- Clamps a 76 x 26 x 1 mm slide on a microscope's stage, against fixed stops at its right end and back edge. Students open it with a fingertip.
- Datum: the pivot's axis, x right, y back; z = 0 on the stage.
- The slide's front left corner lies at x = 23.5, y = -35. Slides enter from the front.
- Pivot: a stud 4.03 mm across, with a shoulder at z = 1.4 and riveted below. A plate covers the pivot from z = 1.4 up, 9.6 mm to the left.
- The slide holder lies in the finger's plane. Its edge at y = -7.5, x = 10 to 26, can stop closing; a radial edge at 62°, 10.3 to 14.5 mm out, can stop opening.
- Opening: 30° clockwise from above. The spring gives 57 N mm closed and 99 N mm open.
- An objective passes at z = 1.6.
- Wet slides, ethanol; 4,000 a year.

The finger has to push a 1 mm slide sideways and back at once, in a gap of 1.6 mm under the objective. Stainless 304 sheet, 1.2 mm thick, fits with 0.2 mm above and below, and wet mounts don't rust it. It is laser-cut, and only the tab is bent.

The blade is cranked round the slide's end, so its straight edge meets only the front corner. With a slide in place it stands about 10° open and pushes mostly to the right and partly back, into both stops. At 42 mm from the pivot the spring gives about 71 / 42 = 1.7 N.

Opened by 30°, the tip stands 10 mm left of the slide's end, so the way in from the front is free. A lug then meets the holder's radial edge. Closed without a slide, the blade's root rests on the holder.

The tab is 7 mm wide and rises by 25°, so a fingertip can catch it beside the pivot. The reamed 4 mm hole is countersunk below, which keeps the rivet off the stage.

The model, in FreeCAD:

```python
"""Finger. Here z = 0 is its underside, which lies 0.2 mm above the stage."""

import math
import FreeCAD as App
import Part
from FreeCAD import Vector

FINGER_SWING = 30
TAB_WAY = 210
TAB_RISE = 25
UP = Vector(0, 0, 1)
SIDES = (-1, 1)


def tan(angle):
    return math.tan(math.radians(angle))


def polar(r, angle):
    return r * math.cos(math.radians(angle)), r * math.sin(math.radians(angle))


def outline(points):
    """A polygon; a third number rounds that corner."""
    places = [Vector(p[0], p[1], 0) for p in points]
    corners = []
    for i, p in enumerate(points):
        at = places[i]
        r = p[2] if len(p) > 2 else 0
        if not r:
            corners.append([at])
            continue
        back = (places[i - 1] - at).normalize()
        ahead = (places[(i + 1) % len(places)] - at).normalize()
        half = back.getAngle(ahead) / 2
        inward = (back + ahead).normalize()
        reach = r / math.tan(half)
        corners.append([at + back * reach, at + inward * (r / math.sin(half) - r), at + ahead * reach])
    edges = []
    for corner, following in zip(corners, corners[1:] + corners[:1]):
        if len(corner) == 3:
            edges.append(Part.Arc(*corner).toShape())
        edges.append(Part.LineSegment(corner[-1], following[0]).toShape())
    return Part.Face(Part.Wire(edges))


def elbow(leg, rise, t, angle=90):
    """Side view of a bend of radius t: a flat leg on y = 0 ends at x = 0, and the other leg is rise long."""
    def corner(r, off):
        return r * tan(angle / 2), off, r

    def end(r):
        across, along = polar(r, angle - 90), polar(rise, angle)
        return across[0] + along[0], 2 * t + across[1] + along[1]

    return [(-leg, 0), corner(2 * t, 0), end(2 * t), end(t), corner(t, t), (-leg, t)]


JAW_T = 1.2
TAB_ROOT, TAB_W, TAB_L, TAB_R, RIVET_HEAD = 13, 7, 12, 2, 5.2
FINGER_HOLE = 4


def finger_flat():
    blade = [(0, 0), (9.6, -7.5), (18, -7.5, 0.5), (19.5, -22, 3), (25, -25), (44.5, -50, 1.5), (41, -53.5, 1.5), (17, -36, 40), (-6.5, -6)]
    lug = [(0, 0), (*polar(13, 62 + FINGER_SWING), 1), (*polar(13, 103), 1), polar(8.5, 128)]
    turn = App.Rotation(UP, TAB_WAY)
    disc = Part.makeCylinder(9, JAW_T)
    tab = Part.makeBox(TAB_ROOT, TAB_W, JAW_T, Vector(0, -TAB_W / 2, 0))
    for shape in (disc, tab):
        shape.rotate(Vector(0, 0, 0), UP, TAB_WAY)
    flat = disc.multiFuse([outline(blade).extrude(UP * JAW_T), outline(lug).extrude(UP * JAW_T), tab]).removeSplitter()
    roots = []
    for side in SIDES:
        at = turn.multVec(Vector(8.5, side * TAB_W / 2, JAW_T / 2))
        roots.append(min(flat.Edges, key=lambda e: e.CenterOfMass.distanceToPoint(at)))
    return flat.makeFillet(1.5, roots)


bend = outline(elbow(1, TAB_L, JAW_T, TAB_RISE)).extrude(UP * TAB_W)
bend.translate(Vector(0, 0, -TAB_W / 2))
bend.rotate(Vector(0, 0, 0), Vector(1, 0, 0), 90)
bend.translate(Vector(TAB_ROOT, 0, 0))
bend.rotate(Vector(0, 0, 0), UP, TAB_WAY)

finger = finger_flat().fuse(bend).removeSplitter()
finger = finger.makeFillet(TAB_R, [e for e in finger.Edges if e.Length < 2 * JAW_T and e.CenterOfMass.z > 3 * JAW_T])

# The rivet hole is countersunk from below
sink = (RIVET_HEAD - FINGER_HOLE) / 2
finger = finger.cut(Part.makeCylinder(FINGER_HOLE / 2, 3.5))
finger = finger.cut(Part.makeCone(RIVET_HEAD / 2, FINGER_HOLE / 2, sink))

result = finger
Part.show(result)
```
